- A robot's turret must turn a little more than a full half circle each way. Its dog pushes this piece along a pocket until a buffer meets the pocket's end.
- Datum: the pocket's floor and middle.
- Pocket: 262 long, 34 wide, 34 deep. Two gibs cover its edges and leave a gap of 24 mm.
- Dog: 36 mm wide, passing from 46 to 72 mm above the floor, over the pocket's centre line.
- At each end the piece holds a steel tube, 22 mm outside and 62 long, with a 6 mm buffer on its far end. The tube needs 54 mm free to fold.
- Travel: 39 mm each way from the middle.
- Load: 33 kN along the pocket when a tube folds in an overrun. The piece must survive.
- 120 a year.

The tube is meant to fold, so everything else in the line has to stay whole. The length follows from the pocket: 262 − 2 × (39 + 54 + 6) = 64 mm. The body is 33.6 mm square, 0.4 mm under the pocket, and the gibs hold it down by its shoulders.

A nose of 30 x 22 mm rises between the gibs to 65 mm, which gives the dog 19 mm to push on. If the dog bears at the very top, the nose bends by 33 kN × 31.4 mm, about 320 MPa at its root. S355 would be at its limit, so I use quenched and tempered 42CrMo4, milled with its nose from one block.

Each end has a bore 8 mm deep and 0.08 mm under the tube's size, so that a tube is pressed in and can be replaced. The piece is blackened against rust.

The model, in FreeCAD:

```python
"""Stop slide."""

import FreeCAD as App
import Part
from FreeCAD import Vector

LEAD = 0.5  # lead-in chamfers
TIGHT = 0.04  # of a pressed tube
SLIDE = (64, 34, 34)
SLIDE_PLAY = 0.4
SLIDE_NOSE = (30, 22, 65)
CRUSH_TUBE = (22, 18, 62)
CRUSH_SEAT = 8
WAYS = {"+X": Vector(1, 0, 0), "-X": Vector(-1, 0, 0)}


def oblong(wide, deep, high, radius=0):
    """A block on the XY plane, with round corners."""
    block = Part.makeBox(wide, deep, high, Vector(-wide / 2, -deep / 2, 0))
    if radius:
        corners = [e for e in block.Edges if abs(e.CenterOfMass.z - high / 2) < 1e-6 and abs(e.Length - high) < 1e-6]
        block = block.makeFillet(radius, corners)
    return block


def bored(shape, spot, way, d, depth, lead):
    """A flat-bottomed bore into the face that looks that way, with a lead-in chamfer."""
    inward = way * -1
    shape = shape.cut(Part.makeCylinder(d / 2, depth, spot, inward))
    return shape.cut(Part.makeCone(d / 2 + lead, d / 2, lead, spot, inward))


SLIDE_ENDS = [(Vector(WAYS[way].x * SLIDE[0] / 2, 0, SLIDE[2] / 2), WAYS[way]) for way in ("-X", "+X")]

long, wide, high = SLIDE
slide = oblong(long, wide - SLIDE_PLAY, high - SLIDE_PLAY)
slide = slide.fuse(oblong(*SLIDE_NOSE, 3)).removeSplitter()
for spot, way in SLIDE_ENDS:
    slide = bored(slide, spot, way, CRUSH_TUBE[0] - 2 * TIGHT, CRUSH_SEAT, LEAD)

result = slide
Part.show(result)
```
